Each front castor of a robotic mower has an upright stem that drops when the machine is lifted. A magnet in the stem's top then leaves a Hall switch, and the blade stops. This part holds the switch.

- Datum: the stem's axis and its top face, with the wheel on the ground. The stem is 8 mm thick and turns.
- The switch's underside must be 2 mm above the stem's top. It takes M3 screws at (−6, ±7).
- Two plastic posts at (−22, ±19) end 1 mm below the stem's top and have pilot holes for 2.9 mm screws.
- A wall runs 25 mm from the axis in the y direction.
- The magnet's field must not be diverted.
- The same piece should fit both castors; 5,000 a year in all.

The heights settle the thickness. The posts end 1 mm below the stem's top and the switch belongs 2 mm above it, so a flat plate of 3 mm puts it exactly there. Three millimetres also hold six turns of an M3 thread, so the switch needs no nuts.

Aluminium leaves the magnet's field alone, where a steel plate would draw it off. The plate is laser-cut from 6061-T6, then drilled and tapped.

The stem's end reaches 1 mm into the plate, through a 10 mm hole that leaves 1 mm all round for turning. Two 3.4 mm holes lie over the posts. The outline is 48 mm wide at the posts, which keeps it off the wall, and narrows to 24 mm beyond the stem. It is symmetrical about the x axis, so turning it half round makes it fit the other castor.

CAD program (OpenSCAD, mm):

```openscad
// Switch plate. z = 0 is its underside, 1 mm below the stem's top.

$fn = 96;

SIDES = [-1, 1];
CLEAR3 = 3.4;
eps = 0.01;

SWITCH_PITCH = 14;
SWITCH_OFFSET = 6;
PLATE_T = 3;
PLATE_HOLES = [[-22, -19], [-22, 19]];
SWITCH_PLATE = [[-27, -24], [-16, -24], [10, -12], [10, 12], [-16, 24], [-27, 24]];  // about the castor's stem
CORNER_R = 4;
MAGNET_WAY = 10;
SWITCH_SCREWS = [for (s = SIDES) [-SWITCH_OFFSET, s * SWITCH_PITCH / 2]];
SWITCH_PLATE_HOLES = [[PLATE_HOLES, CLEAR3], [[[0, 0]], MAGNET_WAY]];
holes = [each SWITCH_PLATE_HOLES, [SWITCH_SCREWS, 3]];

// A sketch through corners, each rounded to radius r.
module outline(corners, r) {
    offset(r = r) offset(delta = -r) polygon(corners);
}

difference() {
    linear_extrude(PLATE_T) outline(SWITCH_PLATE, CORNER_R);
    for (hole = holes, place = hole[0])
        translate([place[0], place[1], -eps])
            cylinder(d = hole[1], h = PLATE_T + 2 * eps);
}
```
